A drone's camera head tilts between two cheeks under the nose, and this is the left cheek with half of the housing for the servo behind it. Measure from the tilt axis at the centre plane: x left, y rearward, z up; the ground is at z −14.3. The head is 12.7 mm in half width, sweeps 12.2 mm round the axis as it tilts from level to straight down, and turns on a 4.4 mm trunnion that ends at x 15.2, with a 2.2 mm spring inside it pushing outward with 2 N against a seat at x 18. The servo fills x −3.3 to 9.8, y 14 to 22.4 and z −2.4 to 13.9, and drives the head through a 1 mm wire at x 15 on 4.6 mm cranks. Its shaft is at y 18.2, z 1.8, and both cranks swing over the top, from 35° above straight rearward with the head level to 125° with it looking down. The hull above, at z 15.7, has a 1.7 mm peg at (15, 18) and a pilot hole for a 1.7 mm screw at (21.2, 13.5); the opposite half meets this one at x 0. 50,000 a year, handled and bumped.

Splitting the housing at the centre plane lets head, servo and wire be laid in from the side before it closes. Each half is then an ABS moulding that opens sideways, with 1.2 mm walls.

The cheek's inner face is at x 13.1, 0.4 mm off the head. Its front is a round end of 8.5 mm radius, centred 3 mm behind the axis, and it stays 5.7 mm above the ground. A bush with a 4.5 mm bore carries the trunnion, and a rib ties the bush to the wall. The spring bears on the cheek's outer wall.

Two channels reach in to the centre plane and hold the servo below and above. Another rib stands close outside the wire and keeps it from slipping out of its cranks; two scallops give it room at the ends of its swing. A 2.8 mm spigot and a screw boss join the halves with a single cross screw. A flat ear, 1.6 mm thick, takes the hull's peg and screw. Its two holes run across the mould's opening, so a slide from above forms them.

CAD program (CadQuery, mm):

```python
"""Yoke left, drawn where it sits in the craft: x is the brief's x, but the tilt axis lies at y -58.5, z 14.3, and the ground at z 0."""

import math
import cadquery as cq

RIB = 1.15
DRAFT = 1  # outer walls
RIB_DRAFT = 0.6  # ribs, bosses and bores
BIG_HOLE = 1.9
SMALL_PILOT = 1.1
SMALL_WELL = 3
CHIN_Z = 30
YOKE_SCREW = (21.2, -45)
YOKE_PEG = (15, -40.5)
PEG_HOLE = 1.9
EAR_T = 1.6
TILT_Y, TILT_Z, TILT = -58.5, 14.3, 90
BARREL_Y = 3  # the head's round back and the cheeks' round ends are centred so far behind the tilt axis: the face swings clear of the ground
CHEEK_Y = TILT_Y + BARREL_Y
TRUNNION_D, TRUNNION_BORE, TRUNNION_END, TRUNNION_PLAY, BUSH_D = 4.4, 2.4, 15.2, 0.1, 6.4
CHEEK_IN, CHEEK_EDGE, CHEEK_OUT, CHEEK_R, CHEEK_END = 13.1, 17.3, 19.2, 8.6, -40
CHEEK_NOTCH, CHEEK_NOTCH_ANGLE = (3, 1.4), 38  # low in the front of each cheek; it runs out to the inner face
YOKE_W, YOKE_BACK, YOKE_TOP, YOKE_BROW, YOKE_WALL = 17, -34.7, 29.6, -50.2, 1.2
TIE, TIE_CORE, TIE_SPIGOT = (-47.4, 26), 5.5, (2.8, 0.7)  # a screw across the yoke holds its halves together
SERVO_Y, SERVO_Z, SERVO_W, SERVO_L, SERVO_X = -40.3, 16.1, 8.3, 16.2, (-3.3, 9.8)
CRANK = 4.6
CRANK_ANGLE = 35
LINK_D = 1
LINK_X = 15
LINK_ROOM = 1.7  # a scallop in the left cheek's wall at each end of the link's swing


def lean(height, angle=DRAFT):
    return abs(height) * math.tan(math.radians(angle))


def polar(radius, angle):
    return radius * math.cos(math.radians(angle)), radius * math.sin(math.radians(angle))


def rect(x0, x1, y0, y1, r=0):
    return [(x0, y0, r), (x1, y0, r), (x1, y1, r), (x0, y1, r)]


def outline(workplane, corners, grow=0):
    """A closed wire through corners (x, y) or (x, y, radius), moved outward by grow."""
    if sum(a[0] * b[1] - a[1] * b[0] for a, b in zip(corners, corners[1:] + corners[:1])) < 0:
        corners = corners[::-1]
    points, ends = [cq.Vector(*c[:2]) for c in corners], []
    for k, corner in enumerate(corners):
        a = (points[k] - points[k - 1]).normalized()
        b = (points[(k + 1) % len(points)] - points[k]).normalized()
        turn = math.atan2(a.cross(b).z, a.dot(b))
        tip = points[k] + cq.Vector(a.y + b.y, -a.x - b.x) * (grow / (1 + a.dot(b)))
        radius = max(corner[2] + (grow if turn > 0 else -grow), 0.2) if corner[2:] and corner[2] else 0
        reach = radius * abs(math.tan(turn / 2))
        ends.append((tip - a * reach, tip + b * reach, radius))
    wire = workplane.moveTo(ends[-1][1].x, ends[-1][1].y)
    for start, end, radius in ends:
        wire = wire.lineTo(start.x, start.y)
        if radius:
            wire = wire.tangentArcPoint((end.x, end.y), relative=False)
    return wire.close()


def prism(corners, x0, x1, draft=RIB_DRAFT, grow=0):
    """A side view's outline drawn at x0 and extruded to x1, narrowing by its draft."""
    ends = [
        outline(cq.Workplane("YZ", origin=(x, 0, 0)), corners, g).val()
        for g, x in ((grow, x0), (grow - lean(x1 - x0, draft), x1))
    ]
    return cq.Workplane(obj=cq.Solid.makeLoft(ends, True))


def peg(d, x0, x1, y, z, draft=RIB_DRAFT):
    """A round boss or core pin along x, of diameter d at x0, that narrows by its draft toward x1."""
    foot, way, height = cq.Vector(x0, y, z), cq.Vector(1 if x1 > x0 else -1, 0, 0), abs(x1 - x0)
    if draft:
        solid = cq.Solid.makeCone(d / 2, d / 2 - lean(height, draft), height, foot, way)
    else:
        solid = cq.Solid.makeCylinder(d / 2, height, foot, way)
    return cq.Workplane(obj=solid)


SERVO_LOW = SERVO_Z - SERVO_W / 2
CRADLE = (SERVO_Y - SERVO_W / 2 - 0.1, SERVO_Y + SERVO_W / 2 + 0.1, SERVO_LOW - 0.05, SERVO_LOW + SERVO_L + 0.05)


def yoke_form(wall=0.0):
    """A cheek with the side of the servo box behind it; with a wall, their room."""
    low, high, nose = TILT_Z - CHEEK_R, TILT_Z + CHEEK_R, CHEEK_Y - CHEEK_R
    cheek = [(nose, low, CHEEK_R - 0.1), (CHEEK_END, low), (CHEEK_END, high), (nose, high, CHEEK_R - 0.1)]
    edge = CHEEK_EDGE - 0.41 * wall
    return (
        prism(cheek, CHEEK_IN, edge, DRAFT, -wall)
        .union(prism(cheek, edge, CHEEK_OUT - wall, 45, -wall - lean(edge - CHEEK_IN)))
        .union(prism(rect(YOKE_BROW, YOKE_BACK, CRADLE[2] - 1.1, YOKE_TOP), CHEEK_IN, YOKE_W - wall, DRAFT, -wall))
    )


def yoke_ribs():
    """Sections of the two channels that reach to the middle and hold the servo."""
    front, back, low, high = CRADLE
    cradle = [(front - 1.2, low - 1.1), (YOKE_BACK, low - 1.1), (YOKE_BACK, low + 3.5), (back, low + 3.5),
              (back, low), (front, low), (front, low + 4.8), (front - 1.2, low + 4.8)]
    roof = [(YOKE_BROW, YOKE_TOP), (YOKE_BROW, TIE[1] - 2.7, 1.5), (front, TIE[1] - 2.7), (front, high),
            (back, high), (back, high - 3.6), (YOKE_BACK, high - 3.6), (YOKE_BACK, YOKE_TOP)]
    stop = rect(SERVO_Y - 0.6, SERVO_Y + 0.6, high - 3.6, high + 0.4)
    return [(cradle, 0), (roof, 0), (stop, SERVO_X[1] + 0.1)]


def cheek_notch():
    section = rect(-CHEEK_R - 1, YOKE_WALL + 0.5 - CHEEK_R, -CHEEK_NOTCH[1] / 2, CHEEK_NOTCH[1] / 2)
    return (
        prism(section, CHEEK_IN, CHEEK_IN + CHEEK_NOTCH[0], 3)
        .rotate((0, 0, 0), (1, 0, 0), CHEEK_NOTCH_ANGLE)
        .translate((0, CHEEK_Y, TILT_Z))
    )


def yoke_ear():
    """It lies flat against the chin, from the peg out to the screw, which goes in from below."""
    x, y = YOKE_SCREW
    plan = [(CHEEK_IN, y - 4.4), (x + 2.4, y - 2.4, 2), (x + 2.4, y + 2.4, 2), (YOKE_W, YOKE_PEG[1] + 2.4), (CHEEK_IN, YOKE_PEG[1] + 2.6)]
    section = rect(YOKE_BROW, YOKE_BACK, CHIN_Z - EAR_T - lean(x - CHEEK_IN, RIB_DRAFT), CHIN_Z + 1)
    return prism(section, CHEEK_IN, x + 3).intersect(
        outline(cq.Workplane("XY", origin=(0, 0, CHIN_Z - 2 * EAR_T)), plan).extrude(2 * EAR_T)
    )


def yoke():
    room = yoke_form(YOKE_WALL)
    for corners, _ in yoke_ribs():
        room = room.cut(prism(corners, CHEEK_IN, CHEEK_OUT, -RIB_DRAFT))
    room = room.cut(peg(BUSH_D, CHEEK_IN, CHEEK_OUT, TILT_Y, TILT_Z, -RIB_DRAFT))
    # it ties the bush to the wall
    tie_rib = prism(rect(-CHEEK_R, 0, -RIB / 2, RIB / 2), CHEEK_IN + 1, CHEEK_OUT, -RIB_DRAFT)
    room = room.cut(tie_rib.translate((0, TILT_Y, TILT_Z)))
    # this rib keeps the link in its eyes
    link_rib = prism(rect(-RIB / 2, RIB / 2, 2, CHEEK_R - YOKE_WALL / 2), LINK_X + 0.8, CHEEK_OUT, -RIB_DRAFT)
    room = room.cut(link_rib.translate((0, (TILT_Y + SERVO_Y) / 2, TILT_Z)))
    for y, z, angle in ((SERVO_Y, SERVO_Z, CRANK_ANGLE), (TILT_Y, TILT_Z, CRANK_ANGLE + TILT)):
        dy, dz = polar(CRANK, angle)
        room = room.union(peg(LINK_ROOM, CHEEK_IN, LINK_X + LINK_D / 2 + 0.2, y + dy, z + dz))

    half = yoke_form().cut(room)
    for corners, end in yoke_ribs():
        half = half.union(prism(corners, CHEEK_IN, end))
    half = (
        half
        .cut(peg(TRUNNION_D + TRUNNION_PLAY, TRUNNION_END + 0.4, CHEEK_IN, TILT_Y, TILT_Z, 0))
        .cut(peg(TRUNNION_BORE + 0.6, CHEEK_OUT - YOKE_WALL, TRUNNION_END + 0.4, TILT_Y, TILT_Z, -12))
        .cut(peg(TRUNNION_D + 0.7, CHEEK_IN, CHEEK_IN + 0.35, TILT_Y, TILT_Z, 45))
        .cut(cheek_notch())
        .union(yoke_ear())
    )
    # the left half has the spigot and takes the thread
    half = (
        half
        .cut(peg(SMALL_WELL, TIE_CORE, YOKE_W, *TIE, -RIB_DRAFT))
        .union(peg(TIE_SPIGOT[0], 0, -TIE_SPIGOT[1], *TIE, 10))
        .cut(peg(SMALL_PILOT, -TIE_SPIGOT[1], TIE_CORE - YOKE_WALL, *TIE, 0))
    )
    chin = cq.Workplane("XY", origin=(0, 0, CHIN_Z))
    return (
        half
        .cut(chin.moveTo(*YOKE_SCREW).circle(BIG_HOLE / 2).extrude(-EAR_T - 0.5))
        .cut(chin.moveTo(*YOKE_PEG).circle(PEG_HOLE / 2).extrude(-EAR_T - 0.5))
    )


result = yoke()
```
